- Lets a fitter without a torque spanner tighten a cable connector correctly, shows from the ground that it was done, and still allows removal.
- Datum: underside of the steel nut that it drives. The nut is 13 mm across flats and 10.5 mm high, with 0.8 mm corner chamfers.
- The nut, not this piece, must press on the 22.5 mm washer below.
- The M8 bolt's end can rise to 24 mm above the datum.
- Tightening tool: 1/2 in socket. Removal tool: 5/8 in spanner.
- Tightening must end by itself at 18 N m, between 16 and 20.
- Height at most 30 mm.
- Outdoors; 200,000 a year.

Torque is limited by a neck that breaks between two hexagons. The upper one, 12.7 mm across flats and 7.6 mm high, comes off with the socket. The lower one, 15.8 mm, stays for removal.

The bolt rises right through, so the neck is a ring: 11.5 mm outside, about 8.45 mm inside. Its torsion modulus of 212 mm3 gives 85 MPa at 18 N m. A round groove of 0.4 mm radius fixes where it breaks. 
The material is PPS with 40% glass, because it takes up almost no water. Polyamide 6 with 30% glass has a tensile strength of about 185 MPa dry but 115 MPa at normal humidity, so a neck that breaks at 18 N m dry breaks at about 11 N m once it has taken up moisture, 5 N m too low, and breaking samples of each lot cannot prevent that.

PPS has about 195 MPa, dry or moist. The groove raises the stress about 1.6 times, and the pull crosses the fibres, which costs some 30%, so the neck should break at 195 x 0.7 / 1.6 = 85 MPa. The plastic is about 7% stronger at -20 °C and 7% weaker at 40 °C, which makes 19.3 and 16.7 N m. These are estimates: the first samples, broken at both temperatures, settle the neck's diameter, of which 0.1 mm moves the torque by 0.7 N m. The ridges that mould the groove are therefore inserts. Samples of each lot are broken in the same way, and a lot that leaves 16 to 20 N m is scrapped. A head that the sun has heated well above 40 °C can break too soon, so the connectors are kept in the shade until they are fitted.

The PPS is moulded straight over the nut and closes round its chamfers. It is more brittle than polyamide, so the nut goes into the mould at about 140 °C, lest the plastic crack as it shrinks onto cold steel. The pocket is 10.2 mm deep, so the nut stands 0.3 mm proud and meets the washer first. A 21 mm collar surrounds the nut's corners.

The groove cannot be pulled along the axis, so the mould has two slides. They also form the drive hexagon, which therefore needs no draft.

The part in build123d (millimetres):

```python
"""Shear head. The origin is in the collar's underside, 0.3 mm above the nut's underside."""

from math import radians, sqrt, tan
from build123d import *

DRAFT = 0.5
EDGE_R = 0.6
LEAN = tan(radians(DRAFT))
HEX_AF = 13
HEX_CHAMFER = 0.8
NUT_H, NUT_PROUD = 10.5, 0.3
BRIM_D, BRIM_H, BRIM_R, COLLAR_D, COLLAR_H = 23, 1.2, 0.4, 21, 8
REMOVAL_AF, DRIVE_AF, SHEAR_H, SHEAR_BORE = 15.8, 12.7, 21, 8.4
NECK_D, NECK_Z, NECK_H = 11.5, 12.6, 0.8  # for PPS with 40% glass, which moisture does not weaken


def hexagon(across_flats, corner_r=0):
    with BuildSketch() as outline:
        RegularPolygon(across_flats / 2, 6, major_radius=False)
        if corner_r:
            fillet(outline.vertices(), corner_r)
    return outline.sketch


def chamfered_hexagon(height):
    """The nut's outside, without its thread."""
    flat, corner = HEX_AF / 2, HEX_AF / sqrt(3)
    with BuildPart() as blank:
        extrude(hexagon(HEX_AF), amount=height)
        with BuildSketch(Plane.XZ):
            Polygon((0, 0), (flat, 0), (corner, HEX_CHAMFER), (corner, height - HEX_CHAMFER), (flat, height), (0, height), align=None)
        revolve(axis=Axis.Z, mode=Mode.INTERSECT)
    return blank.part


drive_z, pocket_z = NECK_Z + NECK_H, NUT_H - NUT_PROUD
with BuildPart() as head:
    with BuildSketch(Plane.XZ) as collar:
        Polygon((0, 0), (BRIM_D / 2, 0), (BRIM_D / 2, BRIM_H), (COLLAR_D / 2, BRIM_H), (COLLAR_D / 2 - COLLAR_H * LEAN, COLLAR_H), (0, COLLAR_H), align=None)
        fillet(collar.vertices().filter_by(lambda v: v.X > 0 and v.Y > 0), BRIM_R)
    revolve(axis=Axis.Z)
    with BuildSketch(Plane.XY.offset(COLLAR_H)):
        add(hexagon(REMOVAL_AF, EDGE_R))
    extrude(amount=NECK_Z - COLLAR_H, taper=DRAFT)
    # the neck with its round groove; samples of each lot are broken to prove the torque
    with BuildSketch(Plane.XZ), Locations(((NECK_D + NECK_H) / 2, NECK_Z + NECK_H / 2)):
        Rectangle((NECK_D + NECK_H) / 2, NECK_H, align=(Align.MAX, Align.CENTER))
        Circle(NECK_H / 2, mode=Mode.SUBTRACT)
    revolve(axis=Axis.Z)
    with BuildSketch(Plane.XY.offset(drive_z)):
        add(hexagon(DRIVE_AF, EDGE_R))
    extrude(amount=SHEAR_H - drive_z)
    # room of the nut, whose chamfers the plastic closes round, and the bore that the bolt rises through
    with Locations((0, 0, -NUT_PROUD)):
        add(chamfered_hexagon(NUT_H), mode=Mode.SUBTRACT)
    with BuildSketch(Plane.XY.offset(pocket_z)):
        Circle(SHEAR_BORE / 2)
    extrude(amount=SHEAR_H, taper=-DRAFT, mode=Mode.SUBTRACT)

result = head.part
```
